Design the plate that carries a 15 kg belt-drive motor inside a machine frame.

Datum: x = 0 at the frame's middle, y = 0 at the centre line of a rear cross rail, measured forwards; z = 0 at the rails' tops.

- Supports: two side rails, 30 wide, centred at x = ±238, and the cross rail, 30 wide. All are steel tube.
- The motor's feet take M8 bolts 140 apart across and 125 apart front to rear, the rear pair at y = 31. Its shaft is 90 above the feet and runs front to rear.
- The driven pulley's axis is at x = −60, z = 370.
- The belt needs shaft centres adjustable from 290 to 308 mm, with no other tensioner.
- Belt pull on the motor: about 1 kN.
- Bolts are reached from below.
- Dry space, warm air.
- 300 a year.

With no other tensioner, the motor itself must move. Sliding it sideways changes the centres, since the driven pulley lies above and to the left. On a 6 mm plate the shaft is at z = 96, 274 below the pulley. Four slots, 59 × 9 and centred on a motor position of x = 57, let it move 25 mm either way. The centres then run from 289 to 308.6.

The plate is laser-cut mild steel, 484 × 185, welded to the rails and powder coated. It stops 11 mm short of the side rails' outer faces, which leaves a ledge for the weld.

If the side rails alone bore it, 1 kN at x = 57 would give 104 N m. Across the slots 1,000 mm³ remain, so the stress is about 104 MPa. The cross rail under the rear edge lowers that. The rear slots lie far enough forward for an M8 washer to clear this rail by 8 mm.

The part in CadQuery (millimetres):

```python
"""Motor plate.

The plate's x and z are the brief's, but y runs rearwards here, with the cross rail's centre line at y = 545.
"""

import cadquery as cq

SIDES = (-1, 1)
SHEET = 1
HALF = 255
TOP = 1560
TUBE = 30
FRAME_X = HALF - 2 * SHEET
POST_X = FRAME_X - TUBE / 2
RAILS_Z = (780, 1018, TOP - SHEET - TUBE / 2)
MOTOR_DECK = RAILS_Z[0] + TUBE / 2
PLATE_T = 6
PLATE_REAR = 545
MOTOR_AT = (57, MOTOR_DECK + PLATE_T + 90)
MOTOR_FEET = [(MOTOR_AT[0] + s * 70, y) for s in SIDES for y in (389, 514)]  # IEC frame 90 L, shaft 24 x 50


def block(x0, x1, y0, y1, z0, z1):
    return (
        cq.Workplane("XY")
        .box(x1 - x0, y1 - y0, z1 - z0, centered=False)
        .translate((x0, y0, z0))
    )


slots = cq.Workplane("XY").pushPoints(MOTOR_FEET).slot2D(59, 9).extrude(PLATE_T)

result = block(-POST_X - 4, POST_X + 4, 360, PLATE_REAR, 0, PLATE_T).cut(slots)
```
